Quick stops on an indexing head come from a spring plunger that drops into a plate on the spindle's tail. Design that plate, for 600 heads a year. Distances run rearward from the housing's thrust face.
- Stops: 2, 3, 4, 6, 8 and 12 equal divisions, repeating within one minute of arc. Separate masks cover unwanted notches.
- Plunger: radial, 18 mm, its axis at 9.5 mm. Its tip tapers 10 degrees a side and is 8 mm wide at the end, which must come to rest at 73 mm radius.
- Spindle: 95.99 mm diameter, ending at 5 mm, then a 2 mm shim. It has six M8 threads on an 80 mm circle and a 6 mm dowel midway between two. A 55 mm bar passes through.
- The plate also takes the spindle's forward thrust, up to 2,000 N, with 0.01 mm float.
- Behind it, a 3 mm mask (bore 100.2 mm) and a cover (bore 100 mm) need centring. Three M5 screws on a 120 mm circle, each in line with an M8 thread, hold both to the plate. A 5 mm stud in the mask, on the same circle and midway between two of these screws, sets its angle.
- Housing recess: 164 mm diameter.

All six divisions go into 24, so one plate with 24 notches serves them all. One minute of arc is only 0.021 mm at 73 mm radius. The notch flanks are therefore ground after nitriding, which distorts the steel little and leaves it hard against the plunger.

Each notch has the plunger's 10 degree taper. Its floor lies at 70 mm radius, 3 mm below the tip, so the plunger seats on both flanks and never on the floor. At the 160 mm rim, 10.5 mm of steel is left between notches.

A ground register 7 mm deep takes the shim and the last 5 mm of the spindle. The front face bears on the housing; between the register and the notch floors it has about 7,900 mm², so 2,000 N gives 0.25 MPa. At the back, a 99.9 mm hub centres mask and cover. The M8 heads are sunk flush in it, around a 63 mm bore. Screws in two jacking holes push the plate off the spindle.

The model, in CadQuery:

```python
"""Master plate. z runs forward along the spindle's axis; the housing's thrust face is at z = 29."""

from math import cos, radians, sin, tan
import cadquery as cq

EDGE = 0.5
CLOSE = 0.01  # the play of a face that is ground to suit its measured mate
CLEAR = {4: 4.5, 5: 5.5, 6: 6.6, 8: 9, 10: 11, 12: 12.5}
SUNK = {5: 10, 6: 11, 8: 14, 10: 17}


def polar(r, angle):
    a = radians(angle)
    return r * cos(a), r * sin(a)


BORE = 63
TAIL_D = 96
WEB = (29, 43)
TAIL_Z = WEB[0] - 5
SHIM_T = 2
NOTCHES = 24
PLATE_D = 160
PLATE_Z = 15
PLATE_HUB = (100, 9)
PLATE_PCD = 80
PLATE_GRIP = 5
COVER_PCD = 120
STUD = (5, 10, polar(60, 60))
DOWEL = (6, 20)
PLATE_DOWEL = polar(PLATE_PCD / 2, 30)
PLATE_FLOOR = TAIL_Z - SHIM_T
PLATE_TOP = WEB[0] - CLOSE
TIP_R = 73
TIP_W = 8
TIP_TAPER = 10
NOTCH_R = 70
NOTCH_ROUND = 3.2


def notch():
    """A notch of the master plate, with the plunger's taper."""
    flank = [(r, TIP_W / 2 + (r - TIP_R) * tan(radians(TIP_TAPER))) for r in (NOTCH_R, PLATE_D / 2 + 7)]
    outline = [(x, -y) for x, y in flank] + flank[::-1]
    return cq.Sketch().polygon(outline + outline[:1]).vertices("<X").fillet(NOTCH_ROUND)


hub = (
    cq.Workplane("XY")
    .workplane(offset=PLATE_HUB[1])
    .circle((PLATE_HUB[0] - 0.1) / 2)
    .extrude(PLATE_Z - PLATE_HUB[1])
    .faces("<Z")
    .edges()
    .chamfer(EDGE)
)

# The plate with its stepped bore, edges broken
plate = (
    cq.Workplane("XY")
    .workplane(offset=PLATE_Z)
    .circle(PLATE_D / 2)
    .extrude(PLATE_TOP - PLATE_Z)
    .edges("%CIRCLE")
    .chamfer(EDGE)
    .union(hub)
    .faces(">Z")
    .workplane()
    .cboreHole(BORE, TAIL_D - CLOSE, PLATE_TOP - PLATE_FLOOR)
    .edges(cq.selectors.RadiusNthSelector(0))
    .chamfer(EDGE)
    .faces(">Z")
    .edges(cq.selectors.RadiusNthSelector(0))
    .chamfer(EDGE)
)

notches = cq.Workplane("XY").polarArray(0, 0, 360, NOTCHES).placeSketch(notch()).extrude(WEB[0])
plate = plate.cut(notches)

# Holes for cap screws, counterbored from below
plate = (
    plate.faces("<Z")
    .workplane()
    .polarArray(PLATE_PCD / 2, 0, 360, 6)
    .cboreHole(CLEAR[8], SUNK[8], PLATE_FLOOR - PLATE_GRIP - PLATE_HUB[1])
)

# Dowel, jack, cover and stud holes
top = cq.Workplane("XY", origin=(0, 0, PLATE_TOP))
plate = (
    plate.copyWorkplane(top)
    .pushPoints([PLATE_DOWEL])
    .hole(DOWEL[0])
    .copyWorkplane(top)
    .polarArray(PLATE_PCD / 2, 90, 360, 2)
    .hole(8)
    .copyWorkplane(top)
    .polarArray(COVER_PCD / 2, 0, 360, 3)
    .hole(5)
    .copyWorkplane(top)
    .pushPoints([STUD[2]])
    .hole(STUD[0] + 0.2)
)

result = plate
```
